- The red body shell of a one-eyed toy quadcopter, over its electronics. It opens for service. 100,000 a year.
- Datum: the craft's vertical axis; heights from the ground; front is -y. The deck is at 30.6 mm.
- Two deck slots at ±x, 19 degrees wide, have outer walls at radius 24.43, with catches above 25.45.
- Propeller tips pass 26.5 from the axis. The flight board reaches 21.5.
- Four ring guards, 31 in outer radius, stand 52.5 out on the diagonals and rise through the deck to 32.4. Coves, 32.9 in outer radius, blend them into it.
- Eye: a ball of 15.8 radius centred at (0, -12, 41.5), fitted from inside, with ears under (±16.8, -8.6, 46). Two buttresses on the deck stand 0.15 behind its lower rim.
- Video board: 26 x 12, 1 W, with a 0.3 heat spreader on top, whose wing hangs down at the rear; hung at 51.5 from (±10.8, 3), with 1.2 locating holes 3.6 further forward.
- Loads: 30 N down on top, 30 N back on the eye.
- The top stays under 70. The mould has no slides.

A sphere carries a press on its top well, so the shell is 0.9 mm of ABS with a 24.3 mm radius. That clears the propellers by 2.2 mm and ends at 60.5.

The eye's seat is a ball surface with 0.03 mm of play, which holds it forward and sideways. A push backward comes in through the screws at its ears; the deck's buttresses stop its lower rim. Where the seat would run out to a feather edge, I cut it back to a blunt 0.5 mm land. Bosses inside take screws for eye and board, and two dowels hold the board in place while it is screwed.

Two hooks, 7.2 mm wide, snap under the deck by about 0.4. They bend by 0.48 over 5.3 mm: 1.5 x 0.86 x 0.48 / 5.3² = 2.2% strain, which ABS stands for rare openings.

Five louvres at the rear, 1.5 mm wide at the foot and 1.2 at the top, let the board's heat out. They lie on the sloping wall, so core and cavity can form them without a slide. The rim is notched round the guards with a 0.1 mm seam.

The part in CadQuery (millimetres):

```python
"""Dome."""

import math
import cadquery as cq

WALL = 0.8  # PP mouldings
SHELL = 0.9  # ABS mouldings
DRAFT = 1.0
LEAD_IN = 0.3
ARM = 52.5
ARM_ANGLES = (-45, 225, 135, 45)  # front left, front right, rear right, rear left
RING_Z, RING_H = 28.4, 8.0
RING_OUT, RING_LAND, RING_EDGE, RING_IN = 31.0, 28.2, 27.25, 27.0
RING_TOP, RING_BOTTOM = RING_Z + RING_H / 2, RING_Z - RING_H / 2
SPOKE_Z = 24.4
SPOKE_RISE = 2.5
SPOKE_CREST = 0.6
DECK_Z = 30.6
DECK_UNDER = DECK_Z - WALL
COVE_IN = 29.1
COVE_OUT = 32.9
COVE_TOP = 31.9
COVE_R = 7.0
SCREW_D = 1.4
PILOT_SHARE = 0.8
PILOT_L = 3.8
BOSS_D = 3.0
DOME_R, DOME_Z = 24.3, 36.2
CHIN_Y, CHIN_OUT, CHIN_LAND, CHIN_TOP = -5.0, 26.0, 0.6, 34.0
SKIRT_DRAFT = 0.6
SEAM = 0.1
EYE_LAND, EYE_LAND_ANGLE, LAND_END, LAND_RUN_OUT = 0.5, 20, (5.0, 32.5), 18  # the blunt edge of the eye's opening runs out into the chin
LOUVRES, LOUVRE_W, LOUVRE_PITCH, LOUVRE_TOP = 5, 1.4, 3.0, 50.0  # at the rear, from the eye's height up: the cooling air leaves here
HOOK_ANGLE = 18
HOOK_W = 7.2
HOOK_Z = 25.3
HOOK_TIP_Z = 23.7
HOOK_BARB = 0.5
EYE_R = 15.8
EYE_Y = -12.0
EYE_Z = 41.5
EYE_TILT = math.degrees(math.atan2(EYE_Z - DOME_Z, -EYE_Y))
EAR_X, EAR_Y, EAR_TOP = 16.8, -8.6, 46.0
VIDEO_Y = 3.0
VIDEO_TOP = 51.5
VIDEO_SCREW_X = 10.8
DOWEL_D = 1.2
DOWEL_L = 1.8
DOWEL_Y = -3.6


def slope(length, angle=DRAFT):
    return length * math.tan(math.radians(angle))


def polar(r, angle):
    return r * math.cos(math.radians(angle)), r * math.sin(math.radians(angle))


def turned(points):
    """A body of revolution from (radius, height) corners."""
    return cq.Workplane("XZ").polyline(points).close().revolve(360, (0, 0, 0), (0, 1, 0))


def placed(body, places):
    """Copies of a body at (x, y) places."""
    return cq.Workplane("XY").pushPoints(places).eachpoint(lambda loc: body.val().moved(loc))


def ring_body(play=0.0):
    crest = SPOKE_Z + SPOKE_RISE + SPOKE_CREST
    return (
        cq.Workplane("XZ")
        .moveTo(RING_LAND + play, RING_BOTTOM)
        .threePointArc((RING_OUT + play, RING_Z), (RING_LAND + play, RING_TOP + play))
        .lineTo(RING_EDGE, RING_TOP + play)
        .lineTo(RING_IN, crest)
        .lineTo(RING_EDGE, RING_BOTTOM)
        .close()
        .revolve(360, (0, 0, 0), (0, 1, 0))
    )


def ring_cove(play=0.0):
    head, toe = (COVE_IN, COVE_TOP + play), (COVE_OUT, DECK_Z + play)
    return (
        cq.Workplane("XZ")
        .moveTo(*toe)
        .radiusArc(head, COVE_R)
        .lineTo(COVE_IN, DECK_UNDER)
        .lineTo(COVE_OUT, DECK_UNDER)
        .close()
        .revolve(360, (0, 0, 0), (0, 1, 0))
    )


def hook_sector(points, spread=HOOK_ANGLE):
    """A section (radius, height) swept a little way round, centred on +x."""
    return (
        cq.Workplane("XZ")
        .polyline(points)
        .close()
        .revolve(spread, (0, 0, 0), (0, 1, 0))
        .rotate((0, 0, 0), (0, 0, 1), -spread / 2)
    )


def skirt_r(z):
    """The dome's outer radius under its widest sphere section."""
    return DOME_R + slope(DOME_Z - z, SKIRT_DRAFT)


def boss(z0, z1):
    """A screw boss from its root z0 to its face z1."""
    return turned([(0, z0), (BOSS_D / 2 + slope(abs(z1 - z0), 0.6), z0), (BOSS_D / 2, z1), (0, z1)])


def pilot(face, way, depth=PILOT_L, d=SCREW_D):
    """The hole for a thread-forming screw, from its face upward (way 1) or downward (-1)."""
    r = round(PILOT_SHARE * d, 1) / 2
    return turned([(0, face), (d / 2, face), (r, face + way * LEAD_IN), (r - slope(depth, 0.55), face + way * depth), (0, face + way * depth)])


def dome_body(inset=0.0, low=DECK_Z):
    r = DOME_R - inset
    x, z = polar(r, SKIRT_DRAFT)
    return (
        cq.Workplane("XZ")
        .moveTo(x, DOME_Z + z)
        .radiusArc((0, DOME_Z + r), -r)
        .lineTo(0, low)
        .lineTo(x + slope(DOME_Z + z - low, SKIRT_DRAFT), low)
        .close()
        .revolve(360, (0, 0, 0), (0, 1, 0))
    )


def eye_land():
    """What is cut off where the ball seat would run out to a feather edge in the dome's outside."""
    apart, ball = math.hypot(EYE_Y, EYE_Z - DOME_Z), EYE_R + 0.03
    meeting = math.acos((DOME_R ** 2 - ball ** 2 - apart ** 2) / (2 * apart * ball))
    r, z = polar(ball, 90 - math.degrees(meeting + 1.75 * EYE_LAND / ball))
    cone = turned([(0, z), (r, z), (r + slope(EYE_R / 2, EYE_LAND_ANGLE), z + EYE_R / 2), (0, z + EYE_R / 2)])
    half = [LAND_END, (DOME_R, LAND_END[1] + slope(DOME_R - LAND_END[0], LAND_RUN_OUT)), (DOME_R, DOME_Z + DOME_R)]
    front = (
        cq.Workplane("XZ")
        .polyline(half + [(-x, z) for x, z in reversed(half)])
        .close()
        .extrude(2 * DOME_R)
    )
    return cone.rotate((0, 0, 0), (1, 0, 0), 90 - EYE_TILT).translate((0, EYE_Y, EYE_Z)).intersect(front)


ears = [(sx * EAR_X, EAR_Y) for sx in (1, -1)]
video = [(sx * VIDEO_SCREW_X, VIDEO_Y) for sx in (1, -1)]
chin = CHIN_OUT + CHIN_Y
dome = (
    dome_body()
    .union(
        turned([(0, DECK_Z), (chin, DECK_Z), (chin - 0.05, DECK_Z + CHIN_LAND), (chin - 2.2, CHIN_TOP), (0, CHIN_TOP)])
        .translate((0, CHIN_Y, 0))
    )
    .cut(dome_body(SHELL, DECK_Z - 1))
)
for body in (ring_body(SEAM), ring_cove(SEAM)):
    for angle in ARM_ANGLES:
        dome = dome.cut(body.translate((ARM, 0, 0)).rotate((0, 0, 0), (0, 0, 1), angle))

# Bosses for the eye's ears and the video board, and the board's dowels
tip, r = VIDEO_TOP - DOWEL_L, DOWEL_D / 2
dowel = turned([(0, tip), (r - 0.2, tip), (r, tip + LEAD_IN), (r, VIDEO_TOP), (r + 0.1, DOME_Z + DOME_R), (0, DOME_Z + DOME_R)])
bosses = (
    cq.Workplane("XY")
    .union(placed(boss(DOME_Z + DOME_R, EAR_TOP), ears))
    .union(placed(boss(DOME_Z + DOME_R, VIDEO_TOP), video))
    .union(placed(dowel, [(x, y + DOWEL_Y) for x, y in video]))
    .intersect(dome_body(SHELL / 2))
)
dome = (
    dome.union(bosses)
    .cut(placed(pilot(EAR_TOP, 1, PILOT_L - 0.15), ears))
    .cut(placed(pilot(VIDEO_TOP, 1, PILOT_L + 0.9), video))
)

# Ball seat for the eye
ball = (
    cq.Workplane("XY")
    .sphere(EYE_R + 0.03)
    .rotate((0, 0, 0), (1, 0, 0), 90 - EYE_TILT)
    .translate((0, EYE_Y, EYE_Z))
)
rim = (
    cq.Workplane("XY", origin=(0, EYE_Y, DECK_Z))
    .circle(math.sqrt(EYE_R ** 2 - (EYE_Z - DECK_Z - EYE_LAND) ** 2))
    .extrude(2 * EYE_LAND)
)
dome = dome.cut(ball).cut(eye_land()).cut(rim)

# Louvres behind the heat spreader
slots = cq.Sketch().rarray(LOUVRE_PITCH, 1, LOUVRES, 1).trapezoid(LOUVRE_W + 0.1, LOUVRE_TOP - EYE_Z, 90 - DRAFT)
dome = dome.cut(
    cq.Workplane("XZ", origin=(0, DOME_R, (EYE_Z + LOUVRE_TOP) / 2))
    .placeSketch(slots)
    .extrude(DOME_R / 3)
)

# Snap hooks
out, inner = skirt_r(HOOK_Z), skirt_r(DECK_Z) - SHELL + 0.02
hook = hook_sector([(inner, DECK_Z), (inner + 0.1, HOOK_TIP_Z), (out - 0.2, HOOK_TIP_Z), (out + HOOK_BARB, HOOK_Z - 0.3), (out + HOOK_BARB, HOOK_Z),
                    (out, HOOK_Z), (skirt_r(DECK_Z) - 0.02, DECK_Z)]).intersect(
    cq.Workplane("YZ")
    .polyline([(-HOOK_W / 2, DECK_Z), (0.2 - HOOK_W / 2, HOOK_TIP_Z), (HOOK_W / 2 - 0.2, HOOK_TIP_Z), (HOOK_W / 2, DECK_Z)])
    .close()
    .extrude(2 * DOME_R)
)
dome = dome.union(hook).union(hook.rotate((0, 0, 0), (0, 0, 1), 180))

result = dome
```
